A coin laid across two metal plates on a toy's wooden tray closes a 3 V circuit, with up to 0.73 A if the motor is stuck; this is the left plate, 20,000 a year, with as many of the opposite hand. From the tray's middle (x outward, y rearward, in mm), the coin field is 22 to each side and ends at y = 19, the tray's front edge is at y = -15 or beyond, and a bar 15 wide runs out along x to the arm at 40. There are 1.7 pilot holes at (16.5, -3.3) and (29, 0), the second under a lead's 5 mm ring terminal. Nine 2.8 mm holes go through the tray under the plate, in three rows of three about (10.5, 8.5), 6.4 apart along x and 6.2 along y, and the plate must leave them open. The tray rests 10 degrees nose down, and coins of 17.9 to 26 mm, up to 9 g, must neither slide off the front nor meet a sharp edge; it is used indoors.

The coin presses with less than 0.1 N, so the surface has to stay clean: nickel on steel does that cheaply. At this volume DC01 sheet, 0.3 mm thick, is pierced and blanked in a die, then bent, tumbled to take off the burrs and plated.

The field runs from x = 0.5 to 22 and y = -8 to 19. With its opposite hand it leaves a 1 mm slit down the middle for the coin to bridge. A tail 8 mm wide runs out to x = 33 and carries the ring terminal clear of the coins. Both screw holes are 2.4 mm.

On a 10 degree slope a 9 g coin pushes forward with only 0.015 N. A front rim from x = 2 to 18, turned up to 1.5 mm, holds it. The bend's inner radius is 0.3 mm, and the rim's upper corners are rounded. Nine 2.8 mm holes perforate the field.

The part in FreeCAD (millimetres):

```python
"""Contact plate."""

import FreeCAD as App
import Part
from FreeCAD import Vector
from math import sqrt

CLEAR = 2.4
GAP = 0.5                       # radius of the rim's upper corners
TRAY_HALF = 22
TRAY_REAR = 19
PLATE_T, PLATE_GAP, PLATE_FRONT, PLATE_R, PLATE_TAIL, PLATE_END = 0.3, 1, -8, 4, 8, 33
LIP_FROM, LIP_TO, LIP_H, LIP_BEND = 2, 18, 1.5, 0.3     # each plate's front rim is turned up, and keeps the coin on
PLATE_HOLE, PLATE_GRID, PLATE_PITCH = 2.8, (10.5, 8.5), (6.4, 6.2)
PLATE_SCREW, CLAMP_SCREW = (16.5, -3.3), (29, 0)


def holes(places, d):
    return [Part.makeCylinder(d / 2, PLATE_T + 2, Vector(x, y, -1)) for x, y in places]


PLATE_OUTLINE = [(PLATE_GAP / 2, PLATE_FRONT, 0.5), (TRAY_HALF, PLATE_FRONT, 3), (TRAY_HALF, -PLATE_TAIL / 2, 0.5),
                 (PLATE_END, -PLATE_TAIL / 2, 1), (PLATE_END, PLATE_TAIL / 2, 1), (TRAY_HALF, PLATE_TAIL / 2, 0.5),
                 (TRAY_HALF, TRAY_REAR, PLATE_R), (PLATE_GAP / 2, TRAY_REAR, 0.5)]
PLATE_HOLES = [(PLATE_GRID[0] + i * PLATE_PITCH[0], PLATE_GRID[1] + j * PLATE_PITCH[1]) for i in (-1, 0, 1) for j in (-1, 0, 1)]

outline = [Vector(x, y, 0) for x, y, r in PLATE_OUTLINE]
part = Part.Face(Part.makePolygon(outline + outline[:1])).extrude(Vector(0, 0, PLATE_T))
for x, y, r in PLATE_OUTLINE:
    middle = Vector(x, y, PLATE_T / 2)
    part = part.makeFillet(r, [e for e in part.Edges if (e.CenterOfMass - middle).Length < 1e-4])
part = part.cut(holes(PLATE_HOLES, PLATE_HOLE) + holes([PLATE_SCREW, CLAMP_SCREW], CLEAR))

inner, outer = PLATE_FRONT - LIP_BEND, PLATE_FRONT - LIP_BEND - PLATE_T
bend_z = PLATE_T + LIP_BEND


def at(y, z):
    return Vector(LIP_FROM, y, z)


def bend_middle(r):
    return at(PLATE_FRONT - r * sqrt(0.5), bend_z - r * sqrt(0.5))


lip = Part.Wire([
    Part.makeLine(at(PLATE_FRONT, 0), at(PLATE_FRONT, PLATE_T)),
    Part.Arc(at(PLATE_FRONT, PLATE_T), bend_middle(LIP_BEND), at(inner, bend_z)).toShape(),
    Part.makeLine(at(inner, bend_z), at(inner, LIP_H)),
    Part.makeLine(at(inner, LIP_H), at(outer, LIP_H)),
    Part.makeLine(at(outer, LIP_H), at(outer, bend_z)),
    Part.Arc(at(outer, bend_z), bend_middle(PLATE_T + LIP_BEND), at(PLATE_FRONT, 0)).toShape(),
])
part = part.fuse(Part.Face(lip).extrude(Vector(LIP_TO - LIP_FROM, 0, 0))).removeSplitter()
part = part.makeFillet(GAP, [e for e in part.Edges
                             if abs(e.CenterOfMass.z - LIP_H) < 1e-4 and abs(e.Length - PLATE_T) < 1e-4])

result = part
Part.show(result)
```
